- One half of a split cotter that locks the turning table of a drill. A screw draws both halves together against the table's pivot.
- Datum: the middle of the cross bore in which both slide. The bore is 22 mm wide out to 18 mm from the middle, then 26.5 mm.
- Pivot: iron, with a neck 66 mm thick and 27 mm high. Its axis crosses at right angles, 39.5 mm beside the bore's axis.
- The other half, which is threaded, ends 2 mm short of the middle.
- The M12 screw passes through this half. A needle bearing under its head, 26 mm wide and 4 mm thick, must press on this half and not on the casting.
- Pull: about 11 kN, from 200 N × 56 mm = 11 N m over 1.04 mm of effective thread radius.
- Coolant may seep in.
- 300 are needed each year.

A wedge turns a modest pull into a hard grip. The side of this round C45 piece is hollowed to the neck's own radius, 33 mm, so it bears over an area and not on an edge. The hollow meets the neck at about 17 degrees on average, and without friction 11 kN of pull would become 11 / sin 17° = 38 kN against the pivot. Friction of 0.15 on the neck and in the bore leaves 11 / (sin 17° + 2 × 0.15 × cos 17°) = 19 kN. Because it sits in the neck, it also keeps the table from lifting out.

The piece is turned to 21.9 mm, which lets it slide in the 22 mm bore, and is 18 mm long. It starts 2 mm from the middle, so a gap of 4 mm stays between the halves; if they met, they would stop gripping. Its outer end stands 2 mm proud of the narrow bore, so the needle bearing presses on it and not on the casting.

The 12.5 mm hole clears the M12 screw. Alone, though, it would leave a wall of only 39.5 - √(33² - 2²) - 6.25 = 0.3 mm to the hollow at the inner end, which the neck would crush into the hole. A slot takes this wall away: 8 mm wide, from the hollow into the hole, and 6 mm long from the inner end. The wall left round it is at least 1.2 mm thick, the hollow still bears on both sides, and the screw clears the neck by 0.5 mm.

The part in build123d (millimetres):

```python
"""Plain cotter."""

from build123d import *

CUT = Mode.SUBTRACT
RIGHT = (1, 0, 0)
BACK = (0, 1, 0)
UP = (0, 0, 1)
HERE = Location()


def at(x, y, z, way=UP):
    """A place whose z axis points that way; its x axis is the machine's x, or y if it points sideways."""
    return Location(Plane((x, y, z), x_dir=BACK if way[0] else RIGHT, z_dir=way))


def inch(fraction):
    """A stock size of bar or tool."""
    return round(fraction * INCH, 3)


RUN = 0.05
TIGHT = 0.03
INCH = 25.4
PIVOT_SCREW = (12, 48, inch(13 / 16), 50)  # thread, shank, and the hub that takes a lever rod at the last
PIVOT_NECK = 66
COTTER_D = 22
COTTER_Y = 39.5
COTTER_GAP = 4
PIVOT_THRUST = (12, 26, 4)  # a needle bearing under the screw's hub: 200 N on the lever hold 400 N m
PLAIN_COTTER = (COTTER_GAP / 2, PIVOT_SCREW[1] / 2 - PIVOT_THRUST[2], PIVOT_SCREW[0] + 0.5)
COTTER_SEAT = at(COTTER_Y, 0, 0, BACK)
WALL_SLOT = (8, 6)  # width and length of the slot that takes away the thin wall between hole and hollow


def listed(places):
    return [places] if isinstance(places, Location) else list(places)


def outline(points, r=0):
    """A polygon as a sketch; a third number rounds that corner, r all the others."""
    if sum(a[0] * b[1] - a[1] * b[0] for a, b in zip(points, [*points[1:], points[0]])) < 0:
        points = points[::-1]
    with BuildSketch() as sketch:
        Polygon(*[p[:2] for p in points], align=None)
        for p in points:
            if radius := p[2] if len(p) > 2 else r:
                fillet(sketch.vertices().sort_by_distance((*p[:2], 0))[0], radius)
    return sketch.sketch


def spun(points, places=HERE, mode=Mode.ADD):
    """Revolves a section of (radius, z) corners about the z axis of each place."""
    with BuildPart() as tool:
        revolve(Plane.XZ * outline(points), Axis.Z)
    add([p * tool.part for p in listed(places)], mode=mode)


def disc(d, z0, z1, places=HERE, mode=Mode.ADD):
    with Locations(*[p * Pos(0, 0, (z0 + z1) / 2) for p in listed(places)]):
        Cylinder(d / 2, abs(z1 - z0), mode=mode)


def bore(d, z0, z1, places=HERE):
    disc(d, z0, z1, places, CUT)


def turned(z0, steps, places=HERE, edge=0.5):
    """A stepped round from z0: each step is a diameter and the z at which it ends. Both ends are chamfered."""
    points, z = [], z0
    for d, end in steps:
        points += [(d / 2, z), (d / 2, end)]
        z = end
    first, last = points[0][0], points[-1][0]
    spun([(0, z0), (first - edge, z0), (first, z0 + edge), *points[1:-1], (last, z - edge), (last - edge, z), (0, z)], places)


def make_cotter(low, high, hole):
    with BuildPart() as part:
        turned(low, [(COTTER_D - 2 * RUN, high)])
        bore(hole, low, high)
        bore(PIVOT_NECK + TIGHT, -COTTER_D, COTTER_D, COTTER_SEAT)
        with Locations((COTTER_D / 4, 0, low)):
            Box(COTTER_D / 2, WALL_SLOT[0], 2 * WALL_SLOT[1], mode=CUT)  # half of it lies beyond the inner end
    return part.part


result = make_cotter(*PLAIN_COTTER)
```
